A racing quadcopter needs a roof over its electronics that also seats the battery; 2,000 a year. With x across, y aft and the origin at the craft's centre, it rests on M3-threaded supports at (±12.5, −64), (±12.5, −31.5), (±9.5, 31.5) and (±10.5, 81.5). The pack reaches from y = 7 to 85, lies on a thin pad that ends at y = 77, and presses with 19 N at full thrust, so nothing may stand up under it. Straps pass 16 mm from the centre line between y = 29 and 70. Two battery leads rise near y = −34, and their 8 x 15.6 mm connector must pass through when the plate comes off. At full tilt the camera's lens rises through the plate's level from y = −65.5 forwards, within 5.5 mm of the centre line.

The pack's 19 N is only part of the working load: the two straps run round the deck below and pull the pack down on the plate. At 30 N in each of their four runs, assumed for straps drawn tight by hand, they add 120 N. The supports under the pack are 50 mm apart. Phenolic laminate 2.5 mm thick is enough: beside the rear window 16 mm of width remains, and 139 N spread over 70 mm gives 620 N mm / 16.7 mm³ = 37 MPa, where the laminate bears about 100 MPa in bending. It insulates the leads that pass through it, and a router cuts the whole outline from flat sheet.

The four holes under the pack are countersunk so that their screws lie flush; the front four are plain 3.2 mm holes. The lead hole follows the connector's outline with 1.8 mm to spare all round. A notch in the nose, back to y = −61.5, leaves 4 mm behind the raised lens. The edge stays within 14 mm of the centre line at the straps, inside them, and widens to 16 mm round the front screws. Four lozenges and the rear window take out weight.

The part in build123d (millimetres):

```python
"""Top plate."""

from build123d import *

M3_CLEAR = 3.2
SINK_D = 6.72  # ISO 10642 M3
PLATE_T = 2.5
CAGE_SCREW_X = 12.5
CAGE_SCREW_Y = -64
FRONT_POST, MID_POST, TAIL_POST = (12.5, -31.5), (9.5, 31.5), (10.5, 81.5)
FRAME_HALF = 16
ROOF_HALF = 14
TAIL_HALF = 15
TAIL_END = 86
LEAD_HOLE_Y, LEAD_HOLE_PLAY = -31, 1.8  # the XT60 passes through it when the top plate comes off
TOP_EDGE = [(4, -61.5, 3), (9.5, -68, 2.5), (FRAME_HALF, -68, 2.5), (FRAME_HALF, -59, 3), (13.5, -54, 6), (13.5, -40, 6), (FRAME_HALF, -35.5, 3),
            (FRAME_HALF, -27, 3), (13, -22, 6), (13, 21, 6), (ROOF_HALF, 25, 6), (ROOF_HALF, 75, 4), (TAIL_HALF, 78, 3), (TAIL_HALF, TAIL_END, 3)]
LOZENGES, LOZENGE = [(3.8, -8), (3.8, 12)], (5, 19)
TOP_WINDOW, TOP_WINDOW_Y = (12, 26), 58
PLUG_W = 8
PLUG_L = 15.6
PLUG_BEVEL = 2.6


def pair(x, y):
    return [(x, y), (-x, y)]


def symmetric(half):
    return half + [(-x, y, r) for x, y, r in reversed(half)]


def outline(corners):
    """A face through corners (x, y, radius)."""
    with BuildSketch() as sketch:
        with BuildLine():
            FilletPolyline(*[c[:2] for c in corners], radius=[c[2] for c in corners], close=True)
        make_face()
    face = sketch.sketch.face()
    return face if face.normal_at().Z > 0 else -face


def plug_corners(grow=0, radius=0):
    """The XT60 outline; its bevelled end, the minus pole, is toward -y."""
    w, l, b = PLUG_W / 2 + grow, PLUG_L / 2 + grow, PLUG_BEVEL + 0.6 * grow
    return symmetric([(w - b, -l, radius), (w, -l + b, radius), (w, l, radius)])


NOSE_HOLES, BAY_HOLES = pair(CAGE_SCREW_X, CAGE_SCREW_Y) + pair(*FRONT_POST), pair(*MID_POST) + pair(*TAIL_POST)

w, l = LOZENGE[0] / 2, LOZENGE[1] / 2
with BuildPart() as plate:
    with BuildSketch():
        add(outline(symmetric(TOP_EDGE)))
        with Locations(*NOSE_HOLES):
            Circle(M3_CLEAR / 2, mode=Mode.SUBTRACT)
        with Locations((0, LEAD_HOLE_Y)):
            add(outline(plug_corners(LEAD_HOLE_PLAY, 2)), mode=Mode.SUBTRACT)
        with Locations(*[p for place in LOZENGES for p in pair(*place)]):
            add(outline([(0, -l, 1.1), (w, -l / 3, 3), (w, l / 3, 3), (0, l, 1.1), (-w, l / 3, 3), (-w, -l / 3, 3)]), mode=Mode.SUBTRACT)
        with Locations((0, TOP_WINDOW_Y)):
            RectangleRounded(*TOP_WINDOW, 3, mode=Mode.SUBTRACT)
    extrude(amount=PLATE_T)
    with Locations(*[(x, y, PLATE_T) for x, y in BAY_HOLES]):  # flush under the battery
        CounterSinkHole(M3_CLEAR / 2, SINK_D / 2, counter_sink_angle=90)

result = plate.part
```
